- Holds two cable sockets and a bundle of leads inside a robot's foot, so that no plug takes a pull.
- Datum: the foot's axis; x and y in the plane of the bracket.
- Supports: two M3 studs at (19, 26) and (-19, -14), 10 mm above a floor plate. The first is the earth stud, and also clamps two ring terminals on top of the bracket.
- Power socket: 15.6 wide, 8.2 high, 15 long, centred at (0, 21.5), mouth toward -y.
- Control socket: 5 wide, 9.6 high, 6 long, centred at (-16, 26), same way.
- Five leads of 2.6 mm, running along y, are tied at (0, -24) in a loop 5.2 mm wide.
- Nylon ties, 2.5 x 1 mm, hold all three.
- It goes in from below with the floor, through a Ø122 opening.
- The leads move a little and must not chafe. 500 a year.

Everything to be held lies in one plane, so a flat plate does it without a bend. At 50 x 66 mm it reaches past both studs and all three ties, and its 80 mm diagonal passes the Ø122 opening.

Each tie runs through a pair of 2 x 3 mm slots, which keep it from sliding along the plate. The gap between the slots equals what it holds: 15.6 mm for the power socket, 5 mm for the control socket and 5.2 mm for the leads. The tie therefore pulls straight down.

The plate is 1.5 mm 5052-H32, cut by laser with slots and outline in one pass. Corners have a 4 mm radius, and the blank is tumbled so that no cut edge wears the insulation. The stud holes are 3.4 mm.

CAD program (CadQuery, mm):

```python
"""Base bracket. Two sockets and a bundle of leads are tied to it, each through a pair of slots."""

import cadquery as cq

BRACKET_T = 1.5
CORE = 2.6
PLUGS = {"XT60": (8.2, 15.6, 15, 8), "XT30": (5.2, 10.2, 11, 7), "control": (5, 9.6, 6, 4.5),
         "signal": (2.9, 8, 4.3, 2), "MR60": (8.2, 21.5, 14, 8), "MR30": (5.4, 12, 10, 7), "brake": (4.3, 5.8, 4.3, 3)}
TIE_LOOPS = {"Cable tie": 2 * CORE, "Power socket tie": PLUGS["XT60"][1], "Control socket tie": PLUGS["control"][0]}
BASE_BRACKET, BASE_POSTS, TIE_SLOT = (50, 66, 4), ((19, 26), (-19, -14)), (2, 3)  # width, length, corner; the first post is the earth stud
BASE_SOCKET_Y, BASE_CONTROL_X, BASE_TIE_Y = 29, -16, -24  # y of the sockets' closed ends, x of the smaller socket, and y of the leads' tie
THREADS = {2.5: (0.45, 2.9, 4.5), 3: (0.5, 3.4, 5.5), 4: (0.7, 4.5, 7), 5: (0.8, 5.5, 8.5), 6: (1, 6.6, 10), 8: (1.25, 9, 13)}

BASE_SOCKETS = {"power": ("XT60", 0), "control": ("control", BASE_CONTROL_X)}
SOCKET_TIES = {f"{use.title()} socket tie": (x, BASE_SOCKET_Y - PLUGS[kind][2] / 2) for use, (kind, x) in BASE_SOCKETS.items()}

width, length, corner = BASE_BRACKET
bracket = (
    cq.Workplane("XY")
    .box(width, length, BRACKET_T, centered=(True, True, False))
    .edges("|Z").fillet(corner)
    .faces(">Z").workplane(origin=(0, 0, 0))
    .pushPoints(BASE_POSTS).hole(THREADS[3][1])
)

for tie, place in {**SOCKET_TIES, "Cable tie": (0, BASE_TIE_Y)}.items():
    slots = (
        cq.Workplane("XY")
        .center(*place)
        .rarray(TIE_LOOPS[tie] + TIE_SLOT[0], 1, 2, 1)
        .rect(*TIE_SLOT)
        .extrude(BRACKET_T)
    )
    bracket = bracket.cut(slots)

result = bracket
```
